The tub is a robot mower's chassis. Heights are from the ground, plan from the blade's axis, nose at −x.

- Two axle forks bear at 157, on feet at x = ±131 and ±181, y = ±30, with 7.9 mm spigots; M5 screws come from below.
- The lid's seal runs at 196, round 211 × 437 mm. Twenty 3.5 mm screws hold the lid outside it, at (±115, 0), (±115, ±64), (±115, ±128), (±115, ±195), (±60, ±226.5) and (0, ±226.5).
- Battery, 132 × 76 × 70, at y = 116; its strap's feet stand at 122, on 158 × 30 holes about the same middle. Board on 156 × 68 holes at y = −122. Coil boards at y = ±183, low down.
- The cutter's deck stands at 146 on (−45, ±45) and (52, ±46), with 89 mm bellows below it.
- The blade guard, 314 mm across, rises to 102.
- The charging holder's 102 × 61 holes centre on 137 at the rear. The contacts' two M4 studs pass 13 mm above and below that centre.
- Wheels and their legs sweep 74 mm round (±168, ±168) up to 130, and less above.

A kerb strike puts 740 N on one fork. Electrics stay dry; the axles get wet. 2,000 a year.

The four swept circles leave a cross, so the tub is a cross of four lobes, 74 mm off the ground. It is one PP-GF30 moulding with 3 mm walls: stiff, and unharmed by water and grass juice.

Two bulkheads at x = ±104 split it. Battery and boards lie between them under the lid; the axles lie in open troughs outside, each with a 6 mm drain. Saddles cut into the side walls let the axles through.

The underside has a round recess, 332 mm across with its roof at 104, which clears the raised guard by 2 mm. In its middle a well rises to 144, with a 92 mm hole for the bellows.

Each fork foot stands on a hollow cone, open below for the M5 screw. In a kerb strike an outer foot takes 274 N, under 2 MPa in the cone's wall. An 8.3 mm hole in its top takes the spigot. Bosses carry the boards and the deck, and shallow ribs run up the side lobes and the nose. The contacts' holes are drilled in a jig, because they lie across the mould's opening.

The part in CadQuery (millimetres):

```python
"""Tub."""

from math import atan2, degrees, hypot, radians, tan
import cadquery as cq

HALF_BASE = 168  # from the blade's axis to a steering axis, along and across
WALL = 3
DRAFT, LEAST_DRAFT = 0.75, 0.55
CORNER_R = 1.5
ROOT_R = 0.7
SHUT_OFF = 3.5  # lean of the edges along which the halves of a mould slide shut
PILOT = {2.9: 2.3, 3.5: 2.8, 4.2: 3.3}  # cored holes for thread-forming screws
CLEAR = {2.9: 3.3, 3: 3.4, 3.5: 4, 4: 4.5, 4.2: 4.8, 5: 5.5, 6: 6.6}
TUB_LOW, TUB_RIM, TUB_CORNER, TUB_NOOK = 74, 196, 18, 2
REAR_X, REAR_Z, REAR_LEAN = 204, 100, 1.5  # the face that carries the charging contacts
TUB_ROWS = [(TUB_LOW, 194, 48, 54, 196, 62), (80, 201, 56, 62, 203, 69), (REAR_Z, 212.5, 72, 76, 211, 80), (122, 220, 79, 79, 215.5, 90),
            (150, 228.2, 84, 82, 216.8, 95), (154, 230.5, 97, 97, 219.1, 96), (164, 232, 103, 103, 219.4, 99.5), (TUB_RIM, 233, 104, 104, 220, 108.5)]
RIB_PITCH, RIB_W, RIB_H, RIB_TOP = 19, 11, 2, 154
SNOUT_HALF, SNOUT_H, SNOUT_LOW = 29, 3, 116  # the smooth panel in the middle of the nose
CHEEK_FROM, CHEEK_TO, CHEEK_LOW, CHEEK_BACK = 62.5, 97.5, 165, 230  # a sunk panel on each side of it
RECESS_R, RECESS_Z = 166, 104  # room for the guard
FLOOR_Z = RECESS_Z + WALL
DRY_X, SADDLE_Z = 104, 167  # bulkheads of the dry box and saddles for the axles
WELL_R, WELL_HOLE_R, WELL_TOP = 52, 46, 144
TUB_EARS = [(115, 0), (115, 64), (115, 128), (115, 195), (60, 226.5), (0, 226.5)]  # one quarter
CORD_X = 105.3
HOLDER_Z = 137
HOLDER_SCREWS = (102, 61)
STUD_PITCH = 26
PACK_SIZE = (132, 76, 70)
PACK_Y = 116
STRAP_FOOT_Z = 122
STRAP_SCREWS = (158, 30)
POWER_Y = -122
POWER_Z = 128
POWER_HOLES = (156, 68)
COIL_Y = 183
COIL_Z = 86
COIL_PITCH = 50
FORK_Z = 157
FORK_PITCH, FORK_SHIFT, FORK_SPIGOT_D, FORK_WELL_D = (50, 60), 12, 8, 13  # four feet, whose middle lies inboard of the axle
DECK_Z = 146
DECK_SCREWS = [(-45, 45), (52, 46)]
SIDES = [cq.Location((0, 0, 0), (0, 0, 1), turn) for turn in (0, 90, 180, 270)]


def slope(angle):
    return tan(radians(angle))


def both(points):
    """Each point and its mirror images in x and y."""
    return sorted({(sx * x + 0, sy * y + 0) for x, y in points for sx in (-1, 1) for sy in (-1, 1)})


def grid(pitches, x=0, y=0):
    return [(x + a, y + b) for a, b in both([(pitches[0] / 2, pitches[1] / 2)])]


def group(shapes):
    return cq.Workplane().newObject(shapes)


def outline(*corners):
    """A polygon; a third number rounds that corner."""
    face = cq.Face.makeFromWires(cq.Wire.makePolygon([cq.Vector(*c[:2]) for c in corners], close=True)).clean()
    for x, y, *radius in corners:
        if radius:
            nearest = min(face.Vertices(), key=lambda v: hypot(v.X - x, v.Y - y))
            face = face.fillet2D(radius[0], [nearest])
    return face


def block(length, width, z0, z1, draft):
    """A rectangle at z0, drawn to z1 and narrowing by the draft."""
    height = abs(z1 - z0)
    inset = height * slope(draft)
    wedge = cq.Solid.makeWedge(length, height, width, inset, inset, length - inset, width - inset, cq.Vector(-length / 2, 0, -width / 2))
    return wedge.moved(cq.Location((0, 0, z0), (1, 0, 0), 90 if z1 > z0 else -90))


def along_x(face, half):
    """A y-z profile, drawn to both sides."""
    plane = cq.Plane.named("YZ", (-half, 0, 0))
    return cq.Solid.extrudeLinear(face.moved(cq.Location(plane)), cq.Vector(2 * half, 0, 0))


def along_y(face, y0, y1):
    """An x-z profile."""
    plane = cq.Plane.named("XZ", (0, y0, 0))
    return cq.Solid.extrudeLinear(face.moved(cq.Location(plane)), cq.Vector(0, y1 - y0, 0))


def turned(*corners):
    """A radius-height profile, revolved about z."""
    profile = outline(*corners).moved(cq.Location(cq.Plane.named("XZ")))
    return cq.Solid.revolve(profile, 360, cq.Vector(0, 0, 0), cq.Vector(0, 0, 1))


def pins(points, z0, z1, d, draft=0):
    """Round posts or holes, d across at z1 and widening by the draft towards z0."""
    height, way = abs(z1 - z0), cq.Vector(0, 0, 1 if z1 > z0 else -1)
    feet = [cq.Vector(x, y, z0) for x, y in points]
    if draft:
        return [cq.Solid.makeCone(d / 2 + height * slope(draft), d / 2, height, foot, way) for foot in feet]
    return [cq.Solid.makeCylinder(d / 2, height, foot, way) for foot in feet]


def cored(points, mouth, floor, d):
    """Moulded holes, d across half-way down, with the least draft."""
    return pins(points, mouth, floor, d - abs(floor - mouth) * slope(LEAST_DRAFT), LEAST_DRAFT)


def web(a, b, z0, z1, thick=1.6, draft=LEAST_DRAFT):
    """A drafted rib from a to b, rooted at z0, this thick at its free edge z1."""
    root = thick / 2 + abs(z1 - z0) * slope(draft)
    dx, dy = b[0] - a[0], b[1] - a[1]
    middle = (a[0] + dx / 2, a[1] + dy / 2, 0)
    return block(hypot(dx, dy), 2 * root, z0, z1, draft).moved(cq.Location(middle, (0, 0, 1), degrees(atan2(dy, dx))))


def rises(face, point, way):
    """Whether the face runs from this point of its border towards way, not away from it."""
    normal = face.normalAt(point).normalized()
    step = (way - normal * way.dot(normal)).normalized() * 0.05
    return face.distance(cq.Vertex.makeVertex(*(point + step).toTuple())) < 0.01


def inside_corners(shape, where):
    """The edges along which two faces meet in a sharp inside corner; where picks among them by their middles."""
    met, corners = {}, []
    for face in shape.Faces():
        for edge in face.Edges():
            middle = edge.positionAt(0.5)
            if not where(middle):
                continue
            normal = face.normalAt(middle).normalized()
            other, facing = met.setdefault(hash(edge), (face, normal))
            if facing.cross(normal).Length > 0.4 and (rises(face, middle, facing) or rises(other, middle, normal)):
                corners.append(edge)
    return corners


def fillet_corners(body, where, radius):
    return body.newObject(inside_corners(body.val(), where)).fillet(radius)


def level(z):
    """Picks the corners at one height."""
    return lambda middle: abs(middle.z - z) < 0.01


def placed(places, shapes):
    return [shape.moved(place) for place in places for shape in shapes]


def rear_face(z):
    return REAR_X + (z - REAR_Z) * slope(REAR_LEAN) - max(REAR_Z - z, 0) * 0.3 - max(TUB_ROWS[1][0] - z, 0) * 0.6


def tub_rows(wall):
    """The tub's sections, or those of the room inside a wall."""
    rows = [(z, nose, nose_half, rear_face(z), tail_half, side, side_half) for z, nose, nose_half, tail_half, side, side_half in TUB_ROWS]
    if not wall:
        return rows
    inner = []
    for k, row in enumerate(rows):
        near = [rows[i : i + 2] for i in (k - 1, k) if 0 <= i < len(rows) - 1]
        lean = [sum(min((b[i] - a[i]) / (b[0] - a[0]), 1) for a, b in near) / len(near) for i in range(1, 7)]
        z = row[0] + wall * (1, 0.5, 0, 0, 0.7, 0.7, 0.2, 1)[k]
        inner.append((z, *(v - wall * (hypot(1, s) if 1 < k else 0.7 + 0.3 * k) for v, s in zip(row[1:], lean))))
    return inner


def tub_body(wall, sides=True):
    """The cross of four lobes, or only its long bar."""
    sections, r = [], TUB_CORNER - wall
    for z, nose, nose_half, tail, tail_half, side, side_half in tub_rows(wall):
        half = [(tail, tail_half, r), (side_half, tail_half, TUB_NOOK + wall), (side_half, side, r), (-side_half, side, r), (-side_half, nose_half, TUB_NOOK + wall), (-nose, nose_half, r)]
        half = half if sides else [(tail, tail_half, r), (60, tail_half), (-60, nose_half), (-nose, nose_half, r)]
        sections.append(outline(*half, *[(c[0], -c[1], *c[2:]) for c in half[::-1]]).outerWire().moved(cq.Location((0, 0, z))))
    return cq.Solid.makeLoft(sections, True)


def tub_rib(reach, across, low, top=RIB_TOP, width=RIB_W, proud=RIB_H, root=-1, back=0):
    """One rib up a lobe's sloping face, which runs out under a step or goes on to the rim; reach picks the lobe's column in the rows. By a corner it reaches back to the wall."""
    rows = [(r[0], r[reach]) for r in TUB_ROWS]
    out = lambda z: next(a + (b - a) * (z - za) / (zb - za) for (za, a), (zb, b) in zip(rows, rows[1:]) if z <= zb)
    heights = [low - 2, low + 2, *[z for z, _ in rows if low + 4 < z <= top]]
    sections = []
    for z in heights:
        foot, tip, half = out(z) + root, out(z) + (proud if low < z < top or z == TUB_RIM else root + 0.8), width / 2
        flank = [(half - 1.5, tip), (half + 0.7, foot)] + ([(half + 0.7 + back / 4, foot - back)] if back else [])
        points = [(across - x, y, z) for x, y in flank] + [(across + x, y, z) for x, y in flank[::-1]]
        sections.append(cq.Wire.makePolygon([cq.Vector(*p) for p in points], close=True))
    return cq.Solid.makeLoft(sections, True)


def snout(wall=0):
    """The nose's raised panel, or the hollow behind it."""
    return tub_rib(1, 0, SNOUT_LOW + wall, TUB_RIM, 2 * (SNOUT_HALF - 2 - wall), SNOUT_H - wall, -1 - 1.5 * wall).moved(SIDES[1])


def cheeks():
    """The nose's two sunk panels; they are open upward, so that the mould's core forms them."""
    top, low, near, far, back = TUB_RIM + 5, CHEEK_LOW, CHEEK_FROM, CHEEK_TO, -CHEEK_BACK
    splay = (top - low) * slope(SHUT_OFF)
    depth = along_y(outline((-250, low - 1), (back - 0.2, low - 1), (back + 0.2, top), (-250 - splay, top)), -120, 120)
    return [along_x(outline((s * (near - splay), top), (s * near, low, 4), (s * far, low, 10), (s * (far + splay), top)), 260).intersect(depth) for s in (-1, 1)]


def behind_cheeks(wall):
    return [web((-CHEEK_BACK - 2, s * (CHEEK_FROM - 2)), (-CHEEK_BACK - 2, s * (CHEEK_TO + 8)), RIB_TOP - 8, TUB_RIM + 5, 2 * wall + 3.6) for s in (-1, 1)]


def guard_recess(wall):
    return turned((0, 60), (RECESS_R + 1 + wall, 60), (RECESS_R - 0.5 + wall, RECESS_Z + wall, 3 + wall), (WELL_R + wall, RECESS_Z + wall, CORNER_R + WALL - wall),
                  (WELL_R - 0.6 + wall, WELL_TOP - WALL + wall, CORNER_R + wall), (0, WELL_TOP - WALL + wall)).moved(cq.Location((0, 0, 0), (0, 0, 1), 45))


FORK_SCREWS = [p for s in (-1, 1) for p in grid(FORK_PITCH, s * (HALF_BASE - FORK_SHIFT))]
DECK_POINTS = [(x, s * y) for x, y in DECK_SCREWS for s in (-1, 1)]
COIL_SCREWS = both([(COIL_PITCH / 2, COIL_Y)])
HOLDER = cq.Location((rear_face(HOLDER_Z), 0, HOLDER_Z), (0, 1, 0), 90 + REAR_LEAN) * cq.Location((0, 0, 0), (0, 0, 1), 90)
CONTACT_STUDS = both([(0, STUD_PITCH / 2)])
DRAINS = [(-184, 0), (182, 0)]


def pedestals(wall):
    """Hollow cones that carry the forks and let their screws in from below."""
    return pins(FORK_SCREWS, 60, FORK_Z - WALL + wall, FORK_WELL_D + 2 * wall, DRAFT)


def tub_room(wall=WALL):
    dry = along_y(outline((-DRY_X - WALL + wall + 1.2, 60), (DRY_X + WALL - wall - 1.2, 60), (DRY_X + WALL - wall + 0.2, 205), (-DRY_X - WALL + wall - 0.2, 205)), -250, 250)
    bulkheads = along_y(outline((-DRY_X - wall - 0.9, 60), (DRY_X + wall + 0.9, 60), (DRY_X + wall - 0.5, 205), (-DRY_X - wall + 0.5, 205)), -250, 250)
    ends = cq.Workplane(obj=tub_body(wall, sides=False)).cut(bulkheads)
    return (
        cq.Workplane(obj=tub_body(wall))
        .intersect(dry)
        .union(ends)
        .union(snout(wall))
        .cut(group([guard_recess(wall), *pedestals(wall), *behind_cheeks(wall)]))
    )


def saddles():
    near, far, low = DRY_X + 16, 213, SADDLE_Z
    notch = outline((near, TUB_RIM + 5), (near + 2, low, 4), (far - 2, low, 4), (far, TUB_RIM + 5))
    across = [block(200, 50, TUB_RIM + 5, low - 1, SHUT_OFF).moved(cq.Location((HALF_BASE, s * 100, 0))) for s in (-1, 1)]
    return placed([SIDES[0], SIDES[2]], [along_y(notch, -130, 130).intersect(side) for side in across])


def ear_root(x, y, reach):
    """A point so far from one of the lid's screws towards the wall."""
    return (x - reach * x / abs(x), y) if abs(x) > CORD_X else (x, y - reach * y / abs(y))


def tub_moulding():
    ribs = placed([SIDES[0], SIDES[2]], [tub_rib(4, k * RIB_PITCH, 84 + max(abs(k) - 2.5, 0) * 26, back=4 if abs(k) == 4 else 0) for k in range(-4, 5)])
    ribs += placed([SIDES[1]], [tub_rib(1, k * RIB_PITCH, 84 + max(abs(k) - 2, 0) * 18, back=4 if abs(k) == 3 else 0) for k in range(-3, 4)])
    inner_ears = [(x, y) for x, y in both(TUB_EARS) if abs(y) < CORD_X]
    outer_ears = [ear for ear in both(TUB_EARS) if ear not in inner_ears]
    on_floor, in_trough = level(FLOOR_Z), level(TUB_LOW + WALL)
    wall_feet = lambda p: on_floor(p) and abs(p.x) < DRY_X or in_trough(p) and abs(hypot(p.x, p.y) - RECESS_R - WALL) < 1
    post_roots = lambda p: DRY_X < abs(p.x) < DRY_X + 20 and abs(p.y) < 72 and FLOOR_Z - 1 < p.z < SADDLE_Z
    boss_feet = lambda p: on_floor(p) and (abs(p.x) < 60 or abs(p.x) > DRY_X + 12 and abs(p.y) < 45) or in_trough(p) and abs(p.x) < 40 and abs(abs(p.y) - COIL_Y) < 4

    body = (
        cq.Workplane(obj=tub_body(0))
        .union(group([*ribs, snout()]))
        .union(group(pins(outer_ears, TUB_RIM, TUB_RIM - 14, 7.5, DRAFT)))
        .union(group([web((x, y), ear_root(x, y, 9.5), TUB_RIM, TUB_RIM - 13, 2.4) for x, y in outer_ears]))
        .cut(group([guard_recess(0), *pedestals(0), *saddles(), *cheeks()]))
        .cut(tub_room())
    )
    body = fillet_corners(body, wall_feet, CORNER_R)

    seats = [(DECK_POINTS, FLOOR_Z, DECK_Z, 4.2), (grid(STRAP_SCREWS, 0, PACK_Y), FLOOR_Z, STRAP_FOOT_Z, 4.2),
             (grid(POWER_HOLES, 0, POWER_Y), FLOOR_Z, POWER_Z, 2.9), (COIL_SCREWS, TUB_LOW + WALL, COIL_Z, 2.9)]  # bosses
    body = (
        body.union(group([post for points, z0, z1, screw in seats for post in pins(points, z0 - 1, z1, 2 * screw, LEAST_DRAFT)]))
        .union(group(pins(inner_ears, FLOOR_Z - 1, TUB_RIM - 13, 11.5, LEAST_DRAFT) + pins(inner_ears, TUB_RIM - 14, TUB_RIM, 7.5, DRAFT)))  # hollow posts on the bulkheads
        .union(group([web((x, y), ear_root(x, y, 9.5), FLOOR_Z - 1, TUB_RIM, 4) for x, y in inner_ears]))
    )
    body = fillet_corners(body, post_roots, ROOT_R)

    beyond = [(x, y) for x, y in grid(POWER_HOLES, 0, POWER_Y) if hypot(x, y) > RECESS_R]  # these two bosses go down into the side wall, and a rib ties each to the raised floor
    roots = pins(beyond, FLOOR_Z - 20, POWER_Z, 2 * 2.9, LEAST_DRAFT) + [web((x, y), (0.88 * x, 0.88 * y), FLOOR_Z - 20, POWER_Z - 5, 2) for x, y in beyond]
    within, recess = tub_body(WALL / 2), guard_recess(WALL / 2)
    body = (
        body.union(group([root.intersect(within).cut(recess) for root in roots]))
        .union(group([web((-45, y), (45, y), FLOOR_Z - 1, FLOOR_Z + 9) for y in (PACK_Y - PACK_SIZE[1] / 2 - 1.5, PACK_Y + PACK_SIZE[1] / 2 + 1.5)]))  # locate the battery
    )
    body = fillet_corners(body, boss_feet, ROOT_R)

    holes = [hole for points, z0, z1, screw in seats for hole in cored(points, z1, max(z0, z1 - 21), PILOT[screw])]
    holes += cored(both(TUB_EARS), TUB_RIM, TUB_RIM - 12.5, PILOT[3.5]) + pins(FORK_SCREWS, FORK_Z - 5, FORK_Z + 1, FORK_SPIGOT_D + 0.3)
    holes += pins(DECK_POINTS, RECESS_Z - 1, DECK_Z - 24, 5, DRAFT) + pins(inner_ears, RECESS_Z - 1, TUB_RIM - 16, 6.5, LEAST_DRAFT)
    holes += pins([(0, 0)], WELL_TOP - 5, WELL_TOP + 1, 2 * WELL_HOLE_R) + pins(DRAINS, TUB_LOW - 1, TUB_LOW + 5, 6)
    return body.cut(group(holes))


holder_holes = pins(grid(HOLDER_SCREWS), 1, -WALL - 1, CLEAR[3]) + pins(CONTACT_STUDS, 1, -WALL - 1, CLEAR[4])

result = tub_moulding().cut(group(placed([HOLDER], holder_holes)))
```
